- Waist and thighs of a toy robot, and one bar of the linkage that raises its chest.
- Datum: knee axis; x from the middle, y rearward, z up, figure raised.
- Knees: 2.5 mm steel pins along x, in pockets from |x| = 11.4 to 25.5. The waist swings 115° on them.
- Chest pin: 2 mm steel, along x at (y, z) = (-0.2, 84.2). Crank pin: the same, at (4.0, 86.9). Both turn with the waist; their neighbours begin at |x| = 16.9, except for a cross bar of the slide that the crank pin drives. It runs through the middle, just above the posts, at y = -2.8 to -0.3 and z = 87.7 to 89.2.
- A 10 N push on a fist loads the crank pin with 50 N along y.
- Armour with 1.9 mm pegs along y, at (x, z): (±8, 62), (0, 49), (±14, 36), (0, 30) on a front y = -14.5 + 0.33|x|; (±13.2, 24.3), (±15.7, 17.7) at y = -5.5; (±18.5, 3.5), (±18.5, 10) at y = -3.8.
- 200,000 a year, for indoor play.

This piece is seen from the front and loaded through four pin places, so I make it one ABS moulding: a faceted shell, open to the rear, with 1.5 mm walls that thin to about 1.0 mm on the inner sides of the thighs and 1.3 mm on their outer sides. It draws along y, which also forms the 2 mm peg holes. Side cores form the pin holes.

The knee blocks are 13 mm wide and fill most of their pockets, which steadies the figure sideways. Their 2.7 mm bores turn freely on the pins.

Two posts at |x| = 13.4 to 16.5 carry the upper pins, just inside the neighbours. Those holes are 1.98 mm, so both pins are gripped and turn with the waist. If one post took the whole 50 N, the 1.3 mm walls beside the crank pin would see 50 / (2 x 1.3 x 3.1) = 6 MPa. A cross web below the pins ties the posts together.

The part in CadQuery (millimetres):

```python
"""Waist."""

import math
import cadquery as cq

WALL = 1.5
PIN, AXLE = 2.0, 2.5  # chest and crank pins; knee pins
RUN = 0.2
TIGHT = 0.02
PEG_HOLE = 2.0
LEAD_IN = 0.8
TRAVEL = complex(-76, -120)  # the chest's way from figure to car
WAIST_SWING = 115


def polar(radius, degrees):
    angle = math.radians(degrees)
    return radius * complex(math.cos(angle), math.sin(angle))


def bar(swing):
    """From the foot to the head of a raised bar that carries the chest through TRAVEL by this swing."""
    return TRAVEL / (polar(1, swing) - 1)


WAIST_TOP = bar(WAIST_SWING)  # from the knee
CRANK = polar(5.0, 90 - WAIST_SWING / 2)
KNEE_X = (12.0, 25.0)
RIDGE_Y, RIDGE_SLOPE, THIGH_Y, KNEE_Y = -14.5, 0.33, -5.5, -3.8


def ridge(x, z, proud=0.0):
    """A point on the V-shaped front of the waist, or so much proud of it."""
    return x, RIDGE_Y + RIDGE_SLOPE * abs(x) - proud, z


TORSO = [
    (20.8, -2.5, 32.5), (21, 3, 32.3), (21, 3, 34.6), (7.1, 3, 23.6),
    (20.8, -2.5, 42), (19.3, -2.5, 62), (16.6, -2.5, 69.5), (7, -2.5, 24),
    *(ridge(x, z) for x, z in [(19.5, 34), (19.5, 42), (17.8, 62), (15.5, 68.8), (0, 68.8), (0, 25), (6, 25)]),
]
THIGH = [
    (12.1, 3, 12.8), (24.9, 3, 12.8), (20.9, 3, 34), (5.5, 3, 34), (24.3, -1.5, 13.1), (20.4, -1.5, 33.7),
    (12.3, THIGH_Y, 13.4), (22, THIGH_Y, 13.4), (17.5, THIGH_Y, 33.5), (6, THIGH_Y, 33.5),
]
KNEE_BLOCK = [(x, y, z) for x in KNEE_X for y, z in [(3, -3.8), (3, 13.8)]] + [
    (x, y, z)
    for x in (KNEE_X[0] + 0.2, KNEE_X[1] - 0.2)
    for y, z in [(KNEE_Y, -2), (KNEE_Y, 13.5), (-2, -3.6)]
]
POST_X = (13.4, 16.6)
BELLY_PEGS, HIP_PEGS = [(8, 62), (0, 49)], [(14, 36), (0, 30)]
TRIM_AT = (14.4, 21.0)
TRIM_LEAN = 21
TRIM_PEG = 3.5
KNEE_MID, KNEE_PEGS = sum(KNEE_X) / 2, (3.5, 10.0)


def xy(point):
    return point.real, point.imag


def pin_hole(y, z, d, start, end):
    """A cross hole that a side core forms, with a lead-in at its outer end."""
    r = d / 2 - 0.1
    side = cq.Vector(1, 0, 0)
    return [
        cq.Solid.makeCylinder(d / 2, end - start, cq.Vector(start, y, z), side),
        cq.Solid.makeCone(r, r + LEAD_IN, LEAD_IN, cq.Vector(end - LEAD_IN, y, z), side),
    ]


def facets(points):
    """A faceted block through these corners."""
    corners = [cq.Vector(*p) for p in points]
    middle = sum(corners, cq.Vector(0, 0, 0)) * (1 / len(corners))

    # planes through three corners that have no corner outside them
    sides = {}
    for i, a in enumerate(corners):
        for j, b in enumerate(corners[:i]):
            for c in corners[:j]:
                normal = (b - a).cross(c - a)
                if normal.Length < 1e-6:
                    continue
                normal = normal.normalized()
                if normal.dot(middle - a) > 0:
                    normal = normal * -1
                if any(normal.dot(p - a) > 1e-6 for p in corners):
                    continue
                on_side = tuple(k for k, p in enumerate(corners) if normal.dot(p - a) > -1e-6)
                sides[on_side] = normal

    # the outline of each side, corner by corner
    faces = []
    for on_side, normal in sides.items():
        flat = [corners[k] for k in on_side]
        ring = [max(flat, key=lambda p: (p - middle).Length)]
        while len(ring) == 1 or ring[-1] is not ring[0]:
            here = ahead = ring[-1]
            for p in flat:
                turn = (ahead - here).cross(p - here).dot(normal)
                farther = (p - here).Length > (ahead - here).Length
                if turn < -1e-6 or (turn <= 1e-6 and farther):
                    ahead = p
            ring.append(ahead)
        faces.append(cq.Face.makeFromWires(cq.Wire.makePolygon(ring[:-1], close=True)))
    return cq.Solid.makeSolid(cq.Shell.makeShell(faces))


def across(points):
    """The corners of the left side with those of the right."""
    return points + [(-x, y, z) for x, y, z in points if x]


def cored(points, wall=WALL):
    """Corners of the room inside a faceted block that is open to the rear."""
    xs, zs = [p[0] for p in points], [p[2] for p in points]
    x0, x1, z0, z1 = min(xs), max(xs), min(zs), max(zs)
    return [
        (x + wall * (x0 + x1 - 2 * x) / (x1 - x0), y + wall, z + wall * (z0 + z1 - 2 * z) / (z1 - z0))
        for x, y, z in points
    ]


def both(*solids):
    return cq.Workplane("XY").newObject([*solids, *(s.mirror("YZ") for s in solids)])


def waist_bores():
    return [
        (0, 0, AXLE + RUN, KNEE_X[0] - 0.3, KNEE_X[1] + 0.3),
        *((*xy(at), PIN - TIGHT, POST_X[0] - 0.3, POST_X[1] + 0.3) for at in (WAIST_TOP, WAIST_TOP + CRANK)),
    ]


def trim_pegs():
    return [xy(complex(*TRIM_AT) + polar(way * TRIM_PEG, 90 + TRIM_LEAN)) for way in (-1, 1)]


waist = cq.Workplane(obj=facets(across(TORSO))).union(both(facets(THIGH), facets(KNEE_BLOCK)))

# web between the thighs
waist = waist.union(cq.Workplane("XZ", origin=(0, 3, 21)).rect(25.2, 12).extrude(1.5))

# belt rolls
belt_roll = [
    (7, 37, -0.5), (9.8, 37, -0.5), (10.4, 42.4, -0.5), (6.2, 42.4, -0.5),
    (7.8, 38.4, 1.6), (9, 38.4, 1.6), (9.4, 41.4, 1.8), (7.2, 41.4, 1.8),
]
waist = waist.union(both(facets([ridge(*p) for p in belt_roll])))

# flanks
flank = [
    (8, 44, -0.5), (18, 44.5, -0.5), (17.2, 57, -0.5), (13.6, 51, -0.5),
    (11, 46, 1.2), (15.6, 46.5, 1.2), (15.4, 50.5, 1.2),
]
waist = waist.union(both(facets([ridge(*p) for p in flank])))

for k in range(3):  # ribs of the thighs
    x, z = 23 - 0.95 * k, 15 + 5 * k
    rib = [
        (x + 1.9, 3, z - 0.2), (x + 1.3, 3, z + 3.6), (x - 1.4, 3, z - 0.2), (x + 0.9, -4, z + 0.3),
        (x + 0.3, -4, z + 3.1), (x - 1, -5.9, z + 0.4), (x - 1.5, -5.9, z + 3), (x - 1.9, 3, z + 3.6),
    ]
    waist = waist.union(both(facets(rib)))

chest_room = cored(across(TORSO))
chest_mouth = [(1.015 * x, 5, 47 + 1.015 * (z - 47)) for x, y, z in chest_room if y > -3]
waist = waist.cut(cq.Workplane(obj=facets(chest_room + chest_mouth)))
waist = waist.cut(both(facets(cored(THIGH)), facets(cored(KNEE_BLOCK))))

post = [
    (-11.6, 68),
    (-11.8, 77),
    *(xy(WAIST_TOP + polar(3.1, a)) for a in (150, 120)),
    *(xy(WAIST_TOP + CRANK + polar(2.3, a)) for a in (115, 80, 45, 10, -25, -55)),
    xy(WAIST_TOP + polar(3.1, -50)),
    (-2.6, 69),
    (-2.6, 68),
]
post_plan = [(POST_X[0] - 0.2, -13), (POST_X[1] - 0.3, -13), (POST_X[1], 7), (POST_X[0] + 0.1, 7)]
posts = (
    cq.Workplane("YZ", origin=(12, 0, 0))
    .polyline(post)
    .close()
    .extrude(6)
    .intersect(cq.Workplane("XY", origin=(0, 0, 60)).polyline(post_plan).close().extrude(35))
)
waist = waist.union(both(posts.val()))

foot = [
    (x, y, z)
    for y, inner, top in ((-11.7, 11, 73.2), (-2.7, 10.8, 72.6))
    for x in (inner, 14.5)
    for z in (68.4, top)
]
waist = waist.union(cq.Workplane("XZ", origin=(0, -10, 74.9)).rect(29, 3.8).extrude(1.7))
waist = waist.union(both(facets(foot)))

for hole in waist_bores():
    waist = waist.cut(both(*pin_hole(*hole)))

pegs = [*BELLY_PEGS, *HIP_PEGS, *trim_pegs(), *((KNEE_MID, z) for z in KNEE_PEGS)]
waist = waist.cut(
    cq.Workplane("XZ", origin=(0, -1, 0))
    .pushPoints([(side * x, z) for x, z in pegs for side in ((1, -1) if x else (1,))])
    .circle(PEG_HOLE / 2)
    .extrude(15)
)

result = waist
```
